- Seats an ultrasonic transducer in a robot's chest, with its face at least 4 mm below the skin, so that bags and elbows don't strike it.
- Transducer: 14 mm barrel, 11 long, under a 16 mm lip 0.8 thick; it is pushed in from outside and bonded.
- Chest skin: 3 mm thick, gently curved, with 21 mm holes. The holes stand in pairs 24 apart, one above the other.
- The sound must leave without striking a step in front of the transducer.
- Visible from outside, in the colour of the chest. Indoors, wiped with a damp cloth.
- 600 a year.

This is a small visible cup that needs no strength, and powder printing in PA12 makes it without a tool. It is filled and painted like the chest.

The seat lies 6 below the skin, so the transducer's face ends 5.2 deep. A 14.2 hole through a 3 mm floor holds the barrel square, and the lip rests on that floor.

From the seat the bore opens from 16.4 to 18.8 at the mouth, so no step stands in the sound's way. The barrel is 20.8 across, which leaves 0.1 all round for glue, and its inner end tapers to find the hole. The outer lip covers the hole's cut edge. It is 23 across because neighbours stand 24 apart, so two lips keep 1 mm between them.

The model, in build123d:

```python
"""Sonar well. Sinks a sonar into the chest."""

from build123d import *

WALL = 3  # formed and printed shells
BOND = 0.2  # play for glue: across the barrel and the floor's hole, and on each side of the transducer's lip
SONAR_D = 16
SONAR_HOLE = 14
WELL_HOLE = 21
WELL_DEPTH = 6

barrel, lip, seat = (WELL_HOLE - BOND) / 2, WELL_HOLE / 2 + 1, (SONAR_HOLE + BOND) / 2
with BuildPart() as well:
    with BuildSketch(Plane.XZ):
        Polygon((seat, -WELL_DEPTH - WALL), (barrel - 0.5, -WELL_DEPTH - WALL), (barrel, -WELL_DEPTH), (barrel, 0), (lip, 0), (lip, 1), (barrel - 1, 1),
                (SONAR_D / 2 + BOND, -WELL_DEPTH), (seat, -WELL_DEPTH), align=None)
    revolve(axis=Axis.Z)

result = well.part
```
